A small castor holds up the rear of a toy that rolls at 0.14 m/s. Its wheel body turns on a fixed 2 mm steel pin, 4.5 mm above the floor, between fork cheeks 4.8 mm apart. A soft TPE tyre, 9 mm across, is to be bonded round it and must not come off in a child's hands. It bears up to 2 N in use and runs at about 300 rpm, without oil, among household dust and hair. 150,000 wheels a year.

The body has to run dry on steel and bond to the tyre. PP does both with a matching TPE grade, and at 2 N over a bearing 4.3 mm long and 2 mm wide the pressure is only 0.23 MPa.

The bore is 2.2 mm, loose enough for some dust. The hub is 4.3 mm long, which leaves 0.5 mm of end play between the cheeks. The rim is narrower, 3.6 mm, so only the small hub faces can rub and the tyre keeps at least 0.3 mm from each cheek.

Round the outside the rim swells from 5.9 mm at its edges to 6.6 mm in the middle. This ridge locks the tyre sideways in addition to the bond, and the mould parts there, where the tyre hides the line.

The model, in OpenSCAD:

```openscad
// Tail wheel. The origin is the wheel's middle, and the pin's axis, level in use, is z.

$fn = 96;

PLAY = 0.2;  // on the diameter of running bores
TAIL_RIM_D = 6.2;
TAIL_WHEEL_W = 3.6;
FORK_SLOT = 4.8;
SHAFT_D = 2;

r = TAIL_RIM_D / 2;
w = TAIL_WHEEL_W / 2;
hub = FORK_SLOT / 2 - 0.25;
bore = (SHAFT_D + PLAY) / 2;

module wheel() {
    rotate_extrude()
        polygon([
            [bore, -hub],
            [2.1, -hub],
            [2.3, -w],
            [r - 0.15, -w],
            [r + 0.2, 0],
            [r - 0.15, w],
            [2.3, w],
            [2.1, hub],
            [bore, hub]
        ]);
}

wheel();
```
